Last body of the robot arm, between the sixth joint and the tool flange. Zero is the joint's face, z runs toward the tool, x toward the camera.

- Joint: Ø64 pilot 2 mm long, eight M3 at radius 37.5 reaching 7.5 mm in, Ø3 key pin at the same radius.
- Tool flange at z = 45: Ø69 pilot 3 mm long, four M4 at radius 38, Ø3 dowel at x = −38. A Ø66 circuit board hangs from it.
- A clear status ring, Ø90 × 5, sits just under the flange and is lit from the board.
- Camera: a foot 32 mm wide, flat at x = 42, from z = 13.3 to 39.7. M3 at (y, z) = (±11, 18) and (0, 35), Ø3 dowels at (±11, 34), a Ø8 grommet at z = 19.5 for the Ø3 camera lead and the thin wires of its light and buttons.
- Three M8 tool sockets at z = 15, at 90, 135 and 270° from x.

It carries 14 kg and 70 N m peak, sealed to IP54.

Nearly every feature is round and on one axis, so I turn it from thick 6061-T6 tube, Ø90 × 45 mm, then mill it from six sides and powder coat it. The bores, end faces, ring's step, camera's seat and all holes are masked, because the pilots have only 0.02 mm a side and the coat is at least 0.06 mm thick.

- The bore is Ø69 from the tool end, which fits the flange's pilot and lets the Ø66 board in with 1.5 mm a side. The last 12 mm narrow to Ø64 for the joint's pilot.
- That leaves a wall of 13 mm for the face screws' threads and 10.5 mm for most of the rest, enough for the sockets' threads.
- The top 5 mm step down to Ø83 for the status ring. Eight slots, 5 mm wide, cut through this step so the board's light reaches the ring; they lie between the M4 threads.
- The camera's seat is a flat milled at x = 42. On a Ø90 body it is 32.3 mm wide, just the foot's width, and dowels keep the camera's position when it is refitted.
- Each socket has a Ø13 spot face, because its seal needs a flat on the round wall.

The model, in build123d:

```python
"""End body."""

import math
from types import SimpleNamespace as Sizes
from build123d import *

PITCH = {2: 0.4, 3: 0.5, 4: 0.7, 5: 0.8, 6: 1.0, 8: 1.25, 10: 1.5, 12: 1.75}
TAP_DRILL = {2: 1.6, 3: 2.5, 4: 3.3, 5: 4.2, 6: 5.0, 8: 6.8, 10: 8.5}
LEAD_IN = 0.5  # chamfer on bores and spigots
HEAVY = Sizes(name="Heavy", bearing="6805", journal=25, seat=37, width=7, inner_ring=28.8, shaft_bore=20.5, cam_fit=0.04, tube=19, tube_bore=15,
              guide_name="6803", guide=(17, 26, 5, 19.9), seal=(24, 32, 4), clip=(23.9, 1.3, 3), hub_at=2.5, hub=29, key_seat=1.2,
              ratchet_root=18.5, ratchet_tip=30.5, ratchet_t=3, tooth=(7, 4), pin_r=27.5, pin=6, stem=4, nose=10, solenoid=17, solenoid_h=13,
              code_r=17.5, code_t=3, post_r=37, post=26, bracket_r=45, bracket_h=11, relief=(33, 6), board_r=47, board_hole=20, lead_r=35.5, sleeve=(5.2, 7, 20),
              lead=3.4, phase_wire=2.3, wire_pitch=6, wire_hole=2.15, arch=19, lane=2.6,  # ETFE wires: 4 mm2 for 48 V, 1.5 mm2 for the phases
              terminals={"plus": (18, 23), "minus": (4, 30)}, tube_plug=(0, -21), port_plug=(22.5, -6))
LIGHT = Sizes(name="Light", bearing="6803", journal=17, seat=26, width=5, inner_ring=19.9, shaft_bore=14, cam_fit=0.025, tube=13, tube_bore=10,
              guide_name="6701", guide=(12, 18, 4, 13.8), seal=(16, 22, 3), clip=(16.2, 1.1, 2.3), hub_at=2, hub=20, key_seat=0.8,
              ratchet_root=13, ratchet_tip=21.5, ratchet_t=2, tooth=(5.5, 3), pin_r=19.5, pin=5, stem=3, nose=8, solenoid=13, solenoid_h=10,
              code_r=12, code_t=2.5, post_r=27.5, post=21, bracket_r=32, bracket_h=9, relief=(24, 5), board_r=33, board_hole=15, lead_r=25, sleeve=(3.6, 5, 16),
              lead=2.7, phase_wire=1.4, wire_pitch=4.8, wire_hole=1.55, arch=14.5, lane=2,  # ETFE wires: 2.5 mm2 for 48 V, 0.75 mm2 for the phases
              terminals={"plus": (13.5, 17), "minus": (1, 19.5)}, tube_plug=(0, -19), port_plug=(15.5, -7))
LARGE = Sizes(name="Large", kit=HEAVY, r=74.5, wall=4.5, front=83, face=101, top=100, port=80, port_r=73, seam=(50, 0.4), trim=(64, 0.28),
              rim=10, bolt=5, bolt_len=20, bolt_r=65, twist=8, key=(12, 4), pilot_r=57, neck_r=55, recess=4, band=12, collar_rim=6, collar_bolt=16, window=30,
              cover_angles=(45, 135, 225, 315), cover_post=95, edge=7, o_ring=146,
              gear_size=32, ratio=120, gear_r=69, gear_len=44, spline_r=41, gear_bolt=5, gear_bolt_len=60, gear_bolt_r=64.5,
              out_bolt=6, out_bolt_len=25, out_bolt_r=48.5, plate=5, ledge=20,
              stator_r=56.5, gap_r=33, stack=31, winding=5, casing_r=60, watts=850, rated=280, peak=459, slip=("Heavy", 4.5), grams=(1500, 1050, 300, 1350, 330))
MEDIUM = Sizes(name="Medium", kit=HEAVY, r=60, wall=4.5, front=62, face=79, top=78, port=67, port_r=59, seam=(31, 0.5), trim=(43, 0.36),
               rim=10, bolt=5, bolt_len=20, bolt_r=51, twist=10, key=(12, 4), pilot_r=44, neck_r=42, recess=4, band=12, collar_rim=6, collar_bolt=16, window=26,
               cover_angles=(45, 135, 225, 315), cover_post=65, edge=6, o_ring=118,
               gear_size=25, ratio=100, gear_r=55, gear_len=37, spline_r=31, gear_bolt=4, gear_bolt_len=50, gear_bolt_r=51,
               out_bolt=5, out_bolt_len=20, out_bolt_r=37, plate=4, ledge=17,
               stator_r=42.5, gap_r=25, stack=25, winding=4, casing_r=46, watts=650, rated=140, peak=204, slip=("Medium", 2.2), grams=(700, 480, 130, 630, 190))
SMALL = Sizes(name="Small", kit=LIGHT, r=45, wall=4, front=45, face=57, top=60, port=49, port_r=44, seam=(23, 0.5), trim=(32, 0.36),
              rim=6, bolt=3, bolt_len=14, bolt_r=37.5, twist=10, key=(8, 2.5), pilot_r=32, neck_r=30, recess=2, band=8, collar_rim=4, collar_bolt=12, window=20,
              cover_angles=(60, 180, 300), cover_post=50, edge=5, o_ring=88,
              gear_size=17, ratio=100, gear_r=40, gear_len=27, spline_r=21.5, gear_bolt=3, gear_bolt_len=35, gear_bolt_r=36.8,
              out_bolt=3, out_bolt_len=16, out_bolt_r=26.5, plate=3, ledge=12,
              stator_r=30, gap_r=17.5, stack=15, winding=3, casing_r=32.7, watts=250, rated=40, peak=70, slip=("Light", 1), grams=(270, 180, 50, 210, 60))
FACE_BOLTS, FACE_START = 8, 22.5
KEY_PIN = 3
KEY_DEPTH = 4
KEY_ANGLE = 7
SPIGOT = 2
COVER_GAP = 2.5
LOCK_RING_T = 2
for m in (LARGE, MEDIUM, SMALL):  # heights along the axis, from the output up
    m.gear_front = -m.front + m.gear_bolt + 1
    m.gear_back = -m.front + m.gear_len
    m.wave = -m.front + 6
    m.wave_key = m.wave + m.gear_len / 6
    m.shoulder = m.gear_back + 2 * m.plate
    m.front_bearing = m.gear_back + m.plate + 1 - m.kit.width
    m.stack_z = m.gear_back + m.plate + 2 + m.winding
    m.rear_bearing = m.stack_z + m.stack + m.winding + 2
    m.casing_top = m.rear_bearing + m.kit.width + 2.5
    m.ratchet_z = m.casing_top + 1.5
    m.bracket_top = m.casing_top + m.kit.bracket_h
    m.clip_z = m.ratchet_z + m.kit.ratchet_t
    m.hub_z = m.clip_z + m.kit.hub_at
    m.shaft_top = m.hub_z + 3.5
    m.guide_z = m.shaft_top + 0.5
    m.output_code = m.guide_z + m.kit.guide[2] + 0.5
    m.motor_code = m.output_code - 1 - m.kit.code_t
    m.lock_ring = m.output_code + m.kit.code_t
    m.tube_top = m.lock_ring + LOCK_RING_T + 0.4
    m.board_z = m.casing_top + m.kit.post
    m.seal_z = -m.front + 3 - m.kit.seal[2]
    m.ledge_z = m.shoulder + m.ledge
    m.cover_r = m.r - m.wall - 4.5
    m.cover_seat = m.ledge_z + m.cover_post + COVER_GAP
    m.thread = m.bolt_len - m.rim + 1.5
END_R, END_BORE, END_NECK, END_LEN, RING_H, END_SCREW_R, END_FLAT = 45, 34.5, 41.5, 45, 5, 38, 42
FLANGE_PIN = (-END_SCREW_R, 0)
SOCKET_ANGLES = (90, 135, 270)
SOCKET_Z = 15
CAMERA_SEAT = 13
CAMERA_SCREWS, CAMERA_DOWELS = ((-11, 18), (11, 18), (0, 35)), ((-11, 34), (11, 34))  # y and z on the seat
CAMERA_LEAD_Z = 19.5
CAMERA_LEAD_HOLE = 8
UP = (Align.CENTER, Align.CENTER, Align.MIN)
DOWN = (Align.CENTER, Align.CENTER, Align.MAX)
CUT = Mode.SUBTRACT


def polar(r, angle):
    return r * math.cos(math.radians(angle)), r * math.sin(math.radians(angle))


def outline(points, plane=Plane.XY):
    """A closed sketch through corners (u, v) or (u, v, radius)."""
    ends = []
    for before, corner, after in zip([points[-1], *points], points, [*points[1:], points[0]]):
        here = Vector(corner[:2])
        if len(corner) == 2 or not corner[2]:
            ends.append((here, None, here))
            continue
        a, b = (Vector(before[:2]) - here).normalized(), (Vector(after[:2]) - here).normalized()
        half = math.radians(a.get_angle(b)) / 2
        reach = corner[2] / math.tan(half)
        ends.append((here + a * reach, here + (a + b).normalized() * corner[2] * (1 / math.sin(half) - 1), here + b * reach))
    with BuildSketch(plane) as sketch:
        with BuildLine():
            for (start, middle, end), following in zip(ends, [*ends[1:], ends[0]]):
                if middle is not None:
                    ThreePointArc(start, middle, end)
                if (following[0] - end).length > 1e-6:
                    Line(end, following[0])
        make_face()
    return sketch.sketch


def chamfered(points):
    """Corners (r, z) or (r, z, chamfer), with the chamfers drawn out."""
    out = []
    for before, corner, after in zip([points[-1], *points], points, [*points[1:], points[0]]):
        here = Vector(corner[:2])
        out += [tuple(here + (Vector(p[:2]) - here).normalized() * corner[2])[:2] for p in (before, after)] if len(corner) == 3 else [corner]
    return out


def turned(*points, mode=Mode.ADD):
    """Revolves the half section (r, z, chamfer) about Z."""
    return revolve(outline(chamfered(list(points)), Plane.XZ), Axis.Z, mode=mode)


def hole(d, depth):
    Cylinder(d / 2, depth, align=DOWN, mode=CUT)


def tapped(d, depth):
    """A blind thread, with the tap drill's room under it."""
    hole(d, depth)
    hole(TAP_DRILL[d], depth + 2 * PITCH[d])


def circle_of(r, z=0, angles=tuple(FACE_START + 360 / FACE_BOLTS * k for k in range(FACE_BOLTS))):
    return [Location((*polar(r, a), z)) for a in angles]


def facing(origin, z_dir, x_dir=None):
    """A place on a face that looks along z_dir."""
    return Plane(origin, x_dir=x_dir or ((1, 0, 0) if not z_dir[0] else (0, 1, 0)), z_dir=z_dir).location


def radial(r, angle, z):
    return facing((*polar(r, angle), z), (*polar(1, angle), 0), (0, 0, 1))


FLIP = Rot(180, 0, 0)
CORNERS = (45, 135, 225, 315)


def joint_face(m, place):
    """Pilot bore, tapped holes and key pin's hole, in a face that takes a flange of the size m."""
    with Locations(place):
        hole(2 * m.pilot_r, SPIGOT + 1)
        Cone(m.pilot_r - 1, m.pilot_r + LEAD_IN, 1 + LEAD_IN, align=DOWN, mode=CUT)
        with Locations(circle_of(m.bolt_r)):
            tapped(m.bolt, m.thread)
        with Locations(polar(m.bolt_r, KEY_ANGLE)):
            hole(KEY_PIN, KEY_DEPTH + 1)


def on_camera_seat(places, out=0):
    return [facing((END_FLAT + out, y, z), (1, 0, 0)) for y, z in places]


m, low = SMALL, END_LEN - RING_H
with BuildPart() as part:
    turned((m.pilot_r, 0), (END_R, 0, 1), (END_R, low, 0.3), (END_NECK, low), (END_NECK, END_LEN, 0.3), (END_BORE, END_LEN, LEAD_IN), (END_BORE, 12), (m.pilot_r, 12, LEAD_IN))
    joint_face(m, FLIP)
    with Locations(circle_of(END_SCREW_R, END_LEN, CORNERS)):
        tapped(4, 8.5)
    with Locations((*FLANGE_PIN, END_LEN)):
        hole(KEY_PIN, KEY_DEPTH + 2)
    with Locations((0, 0, low)), PolarLocations(END_SCREW_R, FACE_BOLTS, FACE_START):
        Box(12, 5, RING_H, align=UP, mode=CUT)  # ways for the status lamps' light
    with Locations((END_FLAT + 5, 0, CAMERA_SEAT)):
        Box(10, 60, END_LEN, align=UP, mode=CUT)  # the camera's seat
    with Locations(on_camera_seat(CAMERA_SCREWS)):
        hole(3, 12)
    with Locations(on_camera_seat(CAMERA_DOWELS)):
        hole(KEY_PIN, KEY_DEPTH + 1)
    with Locations(radial(END_FLAT, 0, CAMERA_LEAD_Z)):
        hole(CAMERA_LEAD_HOLE, 12)
    with Locations([radial(END_R, a, SOCKET_Z) for a in SOCKET_ANGLES]):
        hole(8, 14)
        hole(13, 1)

result = part.part
```
